Staff pull a heated treatment head into place with one hand. Design the handhold at its rear, 300 a year.

Datum: centre of the head's mouth, x forward, z up. It mounts on an aluminium ring through four 12 mm spacers whose tops are at z 20, over M4 threads on a radius of 59 mm at ±135° and ±172° from the front. Keep clear of a hot reflector, 92 mm across, on the axis, and of two 8 mm posts at x −29, y ±50. The head's plastic skin, about 75 mm behind the axis at z 20, can be cut to let the handhold out but mustn't carry it. Skin being treated lies at z −59, so stay above z −45. The outer end may reach x −180. Someone may lean on it with 100 N. It is wiped daily, and the heater is nearby.

A closed loop can be held from behind or from either side and has no free end to catch clothing. It is milled from PC-ABS V0 plate on both faces, which needs no mould; the root is then cut on an angle plate. V0 grade because of the heater.

The bars are 28 mm deep, 13 mm wide across the end and 11 to 12 mm along the sides, with edges rounded 5 mm, and 75 mm is open for the fingers. Leaning 100 N on the end gives only about 3 MPa where the bars leave the root, so the hand sets these sizes.

The loop dips 27° outward and reaches z −37. Inside, a 102 mm bore leaves 5 mm round the reflector, and the root stops at x −34, just behind the posts.

Four pads, 15 mm thick, sit on the spacers. The load tips the root about the rear pair and pulls the front pair, 17 mm further in, with about 280 N each, which M4 holds.

The model, in build123d:

```python
"""Grip. A closed loop whose root passes through the shells, and is screwed to the mouth ring on four spacers.

It is drawn flat: its origin lies at x -62, z 22 from the mouth's centre, x runs to the rear and 27 degrees down, and z is square to the loop.
"""

import math
from build123d import *

CLEAR = {3: 3.4, 4: 4.5, 5: 5.5, 6: 6.6, 8: 9}  # clearance holes, ISO 273 medium
COUNTERBORE = {3: 6.5, 4: 8, 5: 10, 6: 11}
FAR = 600  # longer than any piece is wide


def sin(a):
    return math.sin(math.radians(a))


def cos(a):
    return math.cos(math.radians(a))


def outline(corners):
    """A face through corners (u, v) or (u, v, radius)."""
    with BuildSketch(mode=Mode.PRIVATE) as face:
        area = sum(a[0] * b[1] - a[1] * b[0] for a, b in zip(corners, [*corners[1:], corners[0]]))
        Polygon(*[c[:2] for c in (corners if area > 0 else corners[::-1])], align=None)
        for u, v, radius in (c for c in corners if len(c) == 3):
            fillet(face.vertices().sort_by_distance((u, v, 0))[0], radius)
    return face.sketch


MOUTH_D = 132
MOUTH_Z = (-9, 8)
GRIP_ROOT, GRIP_DROP, GRIP_L, GRIP_BACK, GRIP_W, GRIP_BAND, GRIP_BAR = (-62, 22), 27, 106, 36, (96, 156), 28, 13  # its width at the root and at the far end
GRIP_BEND, GRIP_ROUND, GRIP_THROAT = 56, 5, (17.5, 72, 6.5)  # the loop's opening follows the shells: its apex, its radius and its corners
GRIP_FROM, GRIP_BORE, GRIP_LIFT, GRIP_PAD = -34, 102, 12, 15
GRIP_SCREWS, GRIP_SEAT = [(59 * cos(a), 59 * sin(a)) for a in (135, 172, -172, -135)], MOUTH_Z[1] + GRIP_LIFT


def drill(plane, points, d, depth=FAR):
    """Holes along the plane's normal, into the piece that is being built."""
    return Part() + [plane * Pos(*p) * Solid.make_cylinder(d / 2, depth) for p in points]


GRIP_PLANE = Plane((GRIP_ROOT[0], 0, GRIP_ROOT[1]), x_dir=(-cos(GRIP_DROP), 0, -sin(GRIP_DROP)), z_dir=(-sin(GRIP_DROP), 0, cos(GRIP_DROP)))


def grip_face():
    """The loop as it is cut from plate; x runs out from its root."""
    (root, end), (apex, radius, corner) = GRIP_W, GRIP_THROAT
    loops = [outline([(-GRIP_BACK, t - root / 2), (GRIP_L - t, t - end / 2, GRIP_BEND - t), (GRIP_L - t, end / 2 - t, GRIP_BEND - t), (-GRIP_BACK, root / 2 - t)]) for t in (0, GRIP_BAR)]
    with BuildSketch(mode=Mode.PRIVATE) as opening:
        add(loops[1])
        with Locations((apex - radius, 0)):
            Circle(radius, mode=Mode.SUBTRACT)
        fillet(opening.vertices().group_by(Axis.X)[0], corner)
    with BuildSketch(mode=Mode.PRIVATE) as face:
        add(loops[0])
        add(opening.sketch, mode=Mode.SUBTRACT)
    return face.sketch


def grip_clearance():
    """Seen along the head's axis: what the grip's root leaves free for reflector and stays."""
    with BuildSketch(mode=Mode.PRIVATE) as face:
        Circle(GRIP_BORE / 2)
        Rectangle(-2 * GRIP_FROM, GRIP_W[1])
    return face.sketch


face, clear, level = grip_face(), grip_clearance(), lambda z: Plane(GRIP_PLANE.location.inverse()).offset(z)
with BuildPart() as grip:
    extrude(face, GRIP_BAND / 2, both=True)
    fillet([e for e in grip.edges() if abs(e.center().Z) > GRIP_BAND / 2 - 0.01 and e.center().X > 1 - GRIP_BACK], GRIP_ROUND)
    extrude(level(0) * clear, FAR / 8, dir=level(0).z_dir, mode=Mode.SUBTRACT)
    add(drill(level(0), [(0, 0)], MOUTH_D, GRIP_SEAT), mode=Mode.SUBTRACT)
    add(drill(level(0), GRIP_SCREWS, CLEAR[4]), mode=Mode.SUBTRACT)
    add(drill(level(GRIP_SEAT + GRIP_PAD), GRIP_SCREWS, COUNTERBORE[5]), mode=Mode.SUBTRACT)

result = grip.part
```
